Design the roller that carries a small crawler on its rubber track. Two of them share an axle, one on each side of the track's guide horns.

Take the track's middle plane as zero and measure outward along the axle. The horns reach 34 mm. The flat rubber raceway reaches 68 mm and lies 86 mm below the axle. On the axle sit two 6205 bearings (25 × 52 × 15), at 31 to 46 and 61 to 76 mm, and a 35 × 52 × 7 lip seal at 24 to 31 mm. The frame's axle block ends at 20 mm. A cover with three M5 screws on a 66 mm circle closes the outer end beyond 82 mm. The track's edge is at 100 mm, and nothing should stick out past it.

Loads are 5 kN upward from a kerb and 2.2 kN sideways at the rim in a skid. It runs in mud. 1,200 a year.

It rolls on rubber, so it needs no hard rim. Ductile iron takes the kerb blows, and sand casting gives rim, web and hub in one piece.

The rim is 172 mm across and runs from 36 to 80 mm, which leaves 2 mm to the horns. The raceway bears on it at about 52 mm, close to the middle of the bearing pair at 53.5, so a straight load is shared almost evenly. An 8 mm web joins rim to hub, and three ribs on its outer side stiffen it against the sideways load. Walls have 2 degrees of draft from the web, all but the rim's outer face, which is straight: it is cast with stock and turned to 172 mm.

One 52 mm bore, held 0.015 tight, takes seal and both bearings. Two circlip grooves between the bearings locate them, so the bore has no shoulders to turn. The hub is 82 mm across, which leaves a 15 mm wall for the M5 holes, threaded 11 mm deep.

CAD program (build123d, mm):

```python
"""Road wheel."""

import math
from build123d import *

DRAFT = 2  # degrees
SLOPE = math.tan(math.radians(DRAFT))
FILLET, LEAD_IN = 4, 1
TUBE_W = 40
BLOCK_T = TUBE_W
HUB_FIT = 0.015
SLEEVE_L = 11
SEAL_W = 7
GROOVE_W = 2.15
GROOVE_DEPTH = 1.5
B6205 = (52, 15, 33.6, 44)
ROAD_BORE = B6205[0] - HUB_FIT
ROAD_D, ROAD_FROM, ROAD_TO, ROAD_RIM_T, ROAD_EDGE = 172, 36, 80, 7, 1.5
ROAD_WEB_Z, ROAD_WEB_T = 56, 8
RIBS, RIB_T, RIB_TO, RIB_FILLET = 3, 9, 76, 3
ROAD_SPAN = 30  # between the ball rows: 2.5 kN across a laden rim puts 7.7 kN on a 6205, its static rating
ROAD_SEAT_FROM = BLOCK_T / 2 + SLEEVE_L
ROAD_SEAT_TO = ROAD_SEAT_FROM + ROAD_SPAN + B6205[1]
ROAD_MIDDLE, ROAD_SPACER_L = (ROAD_SEAT_FROM + ROAD_SEAT_TO) / 2, ROAD_SPAN - B6205[1]
ROAD_HUB_D, ROAD_HUB_FROM, ROAD_HUB_TO = 82, ROAD_SEAT_FROM - SEAL_W, 83
CAP_PCD = 66
CAP_SCREW = 5
CAP_THREAD_L = 11
CAP_DRILL = 4.2
CAP_DRILL_L = 15


def outline(points, plane=Plane.XZ):
    """A face through (u, v) or (u, v, radius) corners."""
    with BuildSketch() as sketch:
        Polygon(*[p[:2] for p in points], align=None)
        for u, v, radius in [p for p in points if len(p) == 3]:
            fillet(sketch.vertices().sort_by_distance((u, v))[0], radius)
    face = sketch.face()
    return plane * (face if face.normal_at().Z > 0 else -face)


def ring(bore, outside, start, end):
    with BuildPart() as part:
        revolve(outline([(bore / 2, start), (outside / 2, start), (outside / 2, end), (bore / 2, end)]), Axis.Z)
    return part.part


def bore_circle(pcd, count, first=0):
    return [(pcd / 2 * math.cos(a), pcd / 2 * math.sin(a)) for a in (math.radians(first + 360 * k / count) for k in range(count))]


CAP_HOLES = bore_circle(CAP_PCD, RIBS)


def road_wheel_casting():
    """Rim, web, hub and ribs, drafted from the middle of the web."""
    rim, hub, web_in, web_out = ROAD_D / 2, ROAD_HUB_D / 2, ROAD_WEB_Z - ROAD_WEB_T / 2, ROAD_WEB_Z + ROAD_WEB_T / 2
    inside, root = rim - ROAD_RIM_T, hub + SLOPE * (ROAD_HUB_TO - ROAD_WEB_Z)
    with BuildPart() as part:
        revolve(outline([(0, ROAD_HUB_FROM), (root - SLOPE * (web_in - ROAD_HUB_FROM), ROAD_HUB_FROM), (root, web_in, FILLET),
                         (inside - SLOPE * (web_in - ROAD_FROM), web_in, FILLET), (inside, ROAD_FROM, 2), (rim - ROAD_EDGE, ROAD_FROM), (rim, ROAD_FROM + ROAD_EDGE),
                         (rim, ROAD_TO - ROAD_EDGE), (rim - ROAD_EDGE, ROAD_TO), (inside, ROAD_TO, 2), (inside - SLOPE * (ROAD_TO - web_out), web_out, FILLET),
                         (root, web_out, FILLET), (hub, ROAD_HUB_TO), (0, ROAD_HUB_TO)]), Axis.Z)
        flank = [(RIB_T, ROAD_WEB_Z), (RIB_T, web_out), (RIB_T / 2 + SLOPE * (RIB_TO - web_out), web_out, RIB_FILLET), (RIB_T / 2, RIB_TO, 2)]
        rib = outline(flank + [(-y, *rest) for y, *rest in reversed(flank)], Plane.YZ.offset(hub - 3))
        for k in range(RIBS):
            extrude(rib.rotate(Axis.Z, 360 * k / RIBS), inside - hub + 5)
        fillet([e for e in part.edges() if web_out + 0.5 < e.center().Z < RIB_TO + 0.5 and hub < math.hypot(e.center().X, e.center().Y) < hub + RIB_FILLET and e.length < RIB_TO - web_out], RIB_FILLET)
    return part.part


def hub_bore(bore, start, end, middle, spacer_l):
    """One seat for seals and bearings, with a groove inside each bearing for the circlip that it is pressed to."""
    with BuildPart() as part:
        revolve(outline([(0, start), (bore / 2 + LEAD_IN, start), (bore / 2, start + LEAD_IN), (bore / 2, end - LEAD_IN), (bore / 2 + LEAD_IN, end), (0, end)]), Axis.Z)
        add([ring(0, bore + 2 * GROOVE_DEPTH, z, z + GROOVE_W) for z in grooves(middle, spacer_l)])
    return part.part


def grooves(middle, spacer_l):
    """Where each of a hub's two circlip grooves begins."""
    return [middle - spacer_l / 2, middle + spacer_l / 2 - GROOVE_W]


with BuildPart() as part:
    add(road_wheel_casting())
    add(hub_bore(ROAD_BORE, ROAD_HUB_FROM, ROAD_HUB_TO, ROAD_MIDDLE, ROAD_SPACER_L), mode=Mode.SUBTRACT)  # seal 35 x 52, two 6205, circlips
    with Locations(*[(x, y, ROAD_HUB_TO) for x, y in CAP_HOLES]):
        Hole(CAP_SCREW / 2, CAP_THREAD_L)
        Hole(CAP_DRILL / 2, CAP_DRILL_L)

result = part.part
```
